A surgical robot's cart needs a skin on its left flank that hides frame and electronics, and comes off for service. x is forward, y left, z up from the floor, in mm.

- Front: meets the nose skin at x = 75, flush with its outside at y = 240.
- Top: follows the deck's line, z = 783 at x = 0, falling 7 degrees toward the front. The deck's edge stands at y = 211.5.
- Back: covers the flank of a rear panel at y = 211, and ends by about x = −560.
- Bottom: clears a skirt whose top is at z = 228.5.
- Fixing: four 25 mm posts are cemented to its inner face at x = −480 and 50, z = 350 and 610. They end at y = 236.5 and need flat ground.
- Wiped with disinfectant and knocked by beds.
- 50 a year.

A panel over 600 mm long at 50 a year calls for a cheap one-sided tool, so the shell is thermoformed ABS, trimmed and painted. A 4 mm sheet leaves about 3.5 mm after drawing.

It is a shallow dish only 28 mm deep, from y = 212 to 240. The outer edge has a 30 mm radius, so the sheet draws gently and doesn't thin at a sharp corner, and beds slide off it. The two rear corners have 90 mm radii.

The face between them is flat, with its inside at y = 236.5, so all four posts bond squarely and no screw shows. The front is trimmed open at x = 74.25, which leaves half of a 1.5 mm seam. The lower edge at z = 234 clears the skirt by 5.5 mm, and the rim stands 0.5 mm outside the deck's edge.

CAD program (CadQuery, mm):

```python
"""Arm cart left shell."""

import math
import cadquery as cq

TOP = 783  # of the shells at X = 0
SLOPE = 7
TAIL = -550
SEAM_X = 75
SILL = 234
HALF = 240
INNER = 212
CORNER_R = 90
EDGE_R = 30
SHELL_T = 3.5


def top_at(x):
    return TOP - x * math.tan(math.radians(SLOPE))


far = SEAM_X + 60

# The body of the side shell, open towards the middle of the cart
body = (
    cq.Workplane("XZ", origin=(0, INNER - 10, 0))
    .polyline([(TAIL, SILL), (far, SILL), (far, top_at(far)), (TAIL, top_at(TAIL))])
    .close()
    .extrude(-(HALF - INNER + 10))
    .edges("|Y and <X")
    .fillet(CORNER_R)
    .edges("|Y and >X")
    .fillet(45)
    .faces(">Y")
    .edges()
    .fillet(EDGE_R)
    .faces("<Y")
    .shell(-SHELL_T)
)

# Trimmed at the seam and at the inner face
trim = cq.Workplane("XY", origin=(TAIL - 1, INNER, 0)).box(
    SEAM_X - 0.75 - (TAIL - 1), HALF + 1 - INNER, 1000, centered=False
)

result = body.intersect(trim)
```
